This gearwheel takes the drive from a motor's pinion to a lay shaft in a small oil-filled gearbox. All stations run from the face of the shaft's collar.

1. Shaft: seat 30.02 mm in diameter, with a keyway for an 8 × 7 × 20 mm parallel key. The collar is 43 mm across.
2. A spacer, 36 mm across, bears on the wheel's other side at 23 mm.
3. Pinion: 15 teeth, normal module 1.5, 20°, helix 21.5° right-hand, at 54 mm centres; its teeth reach from 7 to 25 mm.
4. Ratio 3.47 to 1; the pinion turns at 1,435 rpm.
5. Wheel torque 35 N m running and 69 N m at starting, in both directions.
6. It should run quietly, as it works inside a closed steel drum.
7. Quantity: 3,000 a year.

The ratio asks for 52 teeth, left-handed to match the pinion. For quiet running I want a face overlap above one: 15 × sin 21.5° / (π × 1.5) = 1.17, so the rim is 15 mm wide. At 12 mm it would be 0.93.

A 15 mm bore would be too short for the 20 mm key. I add a hub of 48 mm, 8 mm long, toward the collar. It fills the 23 mm between collar and spacer and leaves 5.7 mm of steel over the keyway. The 30 mm bore is 0.02 mm tight on its shaft, so the wheel can't rock on the key when the drive reverses.

31CrMoV9 is turned, broached for the key and hobbed to final size, then nitrided. Nitriding moves the teeth so little that they need no grinding; only the bore and the hub's face are ground. Each tooth is thinned by 0.06 mm for backlash. The tips are chamfered by 0.8 mm at both faces, because sharp nitrided corners chip.

The model, in build123d:

```python
"""Input wheel. z = 0 is the rim's face on the side of the hub."""

import math
from build123d import *

PRESSURE_ANGLE = 20
TIP_CHAMFER = 0.8
BACKLASH = 0.06  # off each tooth. In place of being quenched and ground, the teeth are hobbed to size and nitrided, which leaves them true
FIRST_MODULE = 1.5
HELIX = 21.5
WHEEL_TEETH = 52
WHEEL_W = 15
WHEEL_HUB_D = 48
WHEEL_HUB_L = 8
WHEEL_BORE = 30
WHEEL_KEY = (8, 7, 20)
HUB_KEYWAY = 3.3
KEYWAY_R = 0.5


def tan(degrees):
    return math.tan(math.radians(degrees))


def polar(radius, degrees):
    return radius * math.cos(math.radians(degrees)), radius * math.sin(math.radians(degrees))


def outline(*corners, plane=Plane.XZ):
    """A closed outline, as a rule the half section (radius, z) of a round piece. A third number rounds that corner."""
    with BuildSketch(plane) as shape:
        Polygon(*[corner[:2] for corner in corners], align=None)
        for u, v, radius in (corner for corner in corners if len(corner) == 3):
            fillet(shape.vertices().sort_by_distance((u, v))[0], radius)
    return shape.sketch


def pitch_radius(module, teeth, helix=0):
    return module * teeth / 2 / math.cos(math.radians(helix))


def tip_radius(module, teeth, helix=0, shift=0):
    return pitch_radius(module, teeth, helix) + module * (1 + shift)


def gear_outline(module, teeth, root, tip, helix=0, shift=0, backlash=BACKLASH):
    """Involute teeth in the plane square to the axis, the first one on +X."""
    pitch = pitch_radius(module, teeth, helix)
    pressure = math.atan(tan(PRESSURE_ANGLE) / math.cos(math.radians(helix)))
    base = pitch * math.cos(pressure)
    at_base = (math.pi / 2 + 2 * shift * tan(PRESSURE_ANGLE)) / teeth - backlash / 2 / pitch + math.tan(pressure) - pressure
    first, last = (math.sqrt((max(radius, base) / base) ** 2 - 1) for radius in (root, tip))
    rolls = [math.sqrt(first**2 + (last**2 - first**2) * (k / 5) ** 1.5) for k in range(6)]
    flank = [(base * math.hypot(1, roll), math.degrees(at_base - roll + math.atan(roll))) for roll in rolls]
    step, foot = 360 / teeth, flank[0][1]
    edges = []
    for middle in (k * step for k in range(teeth)):
        rising, falling = ([Vector(polar(radius, middle + side * half)) for radius, half in flank] for side in (-1, 1))
        edges += [Edge.make_spline(rising), Edge.make_three_point_arc(rising[-1], polar(tip, middle), falling[-1]), Edge.make_spline(falling)]
        edges.append(Edge.make_three_point_arc(*(polar(root, middle + turn) for turn in (foot, step / 2, step - foot))))
        if root < base:
            edges += [Edge.make_line(polar(root, middle - foot), rising[0]), Edge.make_line(falling[0], polar(root, middle + foot))]
    return Face(Wire(edges))


def twisted(face, length, degrees):
    return Solid.extrude_linear_with_rotation(face, (0, 0, 0), (0, 0, length), degrees)


def tooth_gaps(module, teeth, end, helix=0, shift=0, correction=0):
    """What the hob takes from a gear's blank, from before z = 0 to end. A negative helix is left-handed; a correction widens the gaps toward end."""
    tip, start = tip_radius(module, teeth, helix, shift), -1
    turn = math.degrees(tan(helix) / pitch_radius(module, teeth, helix))

    def section(z):
        with BuildSketch() as gaps:
            Circle(tip + 0.06 * module)
            add(gear_outline(module, teeth, tip - 2.25 * module, tip + 0.1 * module, helix, shift, BACKLASH + 2 * z * tan(correction)), mode=Mode.SUBTRACT)
        return gaps.faces().sort_by(Axis.Y)[-1]

    if helix:
        gap = twisted(section(start), end - start, turn * (end - start))
    else:
        gap = Solid.make_loft([Pos(Z=z - start) * section(z).outer_wire() for z in (start, end)], ruled=True)
    return [Pos(Z=start) * Rot(Z=turn * start + 360 * k / teeth) * gap for k in range(teeth)]


def input_wheel_blank():
    r, hub, tip = WHEEL_BORE / 2, WHEEL_HUB_D / 2, tip_radius(FIRST_MODULE, WHEEL_TEETH, HELIX)
    with BuildPart() as blank:
        revolve(outline(
            (r + 1, -WHEEL_HUB_L), (hub - 1, -WHEEL_HUB_L), (hub, 1 - WHEEL_HUB_L), (hub, 0, 2), (tip - TIP_CHAMFER, 0), (tip, TIP_CHAMFER),
            (tip, WHEEL_W - TIP_CHAMFER), (tip - TIP_CHAMFER, WHEEL_W), (r + 0.5, WHEEL_W), (r, WHEEL_W - 0.5), (r, 1 - WHEEL_HUB_L)), Axis.Z)
    return blank.part


with BuildPart() as wheel:
    add(input_wheel_blank())
    add(tooth_gaps(FIRST_MODULE, WHEEL_TEETH, WHEEL_W + 1, -HELIX), mode=Mode.SUBTRACT)
    with BuildSketch():
        RectangleRounded(WHEEL_BORE / 2 + HUB_KEYWAY, WHEEL_KEY[0], KEYWAY_R, align=(Align.MIN, Align.CENTER))
    extrude(amount=WHEEL_W, both=True, mode=Mode.SUBTRACT)

result = wheel.part
```
